Each terminal of a wall-box breaker has a part that an M3 screw draws up to clamp a wire of 1.5 to 4 mm² against a fixed copper tongue, 4.4 mm wide and 1 mm thick. The screw stands on the tongue's outer face with its head 6 mm above it, is tightened to 0.5 N m, and threads through this part. When open, the part must leave 3.1 mm for the wire under the tongue, and it must then travel 2.8 mm. It slides in a pocket 7.3 mm wide and 6.4 mm long in the wire's direction. With four terminals per breaker, 400,000 are needed a year.

At 0.5 N m an M3 screw pulls about 0.5 / (0.2 x 0.003) = 830 N, and the part has to carry it as a closed ring round tongue and wire.

Steel strip of 1.2 mm is wrapped into a box 7 mm wide, 8.1 mm high and 6 mm long. Inside it is 4.6 mm wide, which guides the 4.4 mm tongue. One layer would hold little more than two turns of thread, so the strip overlaps at the roof: 2.4 mm of steel holds almost five.

The floor bends under the wire. As a beam fixed at both ends it sees 830 x 4.6 / 8 = 477 N mm, or about 330 MPa, which is more than soft DC01 bears. The cage is therefore case-hardened after tapping, then zinc plated.

Blanking and forming round a mandrel suit 400,000 a year, and the overlap needs no weld.

The model, in FreeCAD:

```python
"""Cage."""

import FreeCAD as App
import Part
from FreeCAD import Vector

CAGE_T = 1.2
CAGE_W = 7
CAGE_H = 8.1
CAGE_L = 6
CAGE_R = 0.6
CAGE_SIDE, CAGE_ROOF, CAGE_LINING = (CAGE_W - CAGE_T) / 2, CAGE_H - CAGE_T / 2, CAGE_H - 1.5 * CAGE_T - 0.08
CAGE = [(1.9, CAGE_LINING), (-CAGE_SIDE, CAGE_LINING), (-CAGE_SIDE, CAGE_T / 2), (CAGE_SIDE, CAGE_T / 2), (CAGE_SIDE, CAGE_ROOF), (-CAGE_SIDE, CAGE_ROOF)]


def bent(line, thickness, radius):
    """The section of a strip that is bent along a centre line."""
    # every bend is a left turn of 90 degrees
    points = [Vector(x, y, 0) for x, y in line]
    ways = [(b - a).normalize() for a, b in zip(points, points[1:])]
    sides, starts, ends = [], [], []
    for offset in (thickness / 2, -thickness / 2):
        r = radius + thickness / 2 + offset
        start = points[0] - ways[1] * offset
        end = points[-1] + ways[-2] * offset
        side = []
        last = start
        for corner, d0, d1 in zip(points[1:-1], ways, ways[1:]):
            centre = corner + (d1 - d0) * (radius + thickness / 2)
            a = centre - d1 * r
            middle = centre + (d0 - d1).normalize() * r
            b = centre + d0 * r
            side.append(Part.LineSegment(last, a).toShape())
            side.append(Part.Arc(a, middle, b).toShape())
            last = b
        side.append(Part.LineSegment(last, end).toShape())
        sides.append(side)
        starts.append(start)
        ends.append(end)
    outer, inner = sides
    end_cap = Part.LineSegment(ends[0], ends[1]).toShape()
    start_cap = Part.LineSegment(starts[1], starts[0]).toShape()
    return Part.Face(Part.Wire(outer + [end_cap] + inner[::-1] + [start_cap]))


def make_strip(line, thickness, radius, width):
    section = bent(line, thickness, radius)
    section.translate(Vector(0, 0, -width / 2))
    return section.extrude(Vector(0, 0, width))


cage = make_strip(CAGE, CAGE_T, CAGE_R, CAGE_L)
# M3 through the doubled roof
cage = cage.cut(Part.makeCylinder(3 / 2, 2 * CAGE_T + 0.5, Vector(0, CAGE_H, 0), Vector(0, -1, 0)))

result = cage
Part.show(result)
```
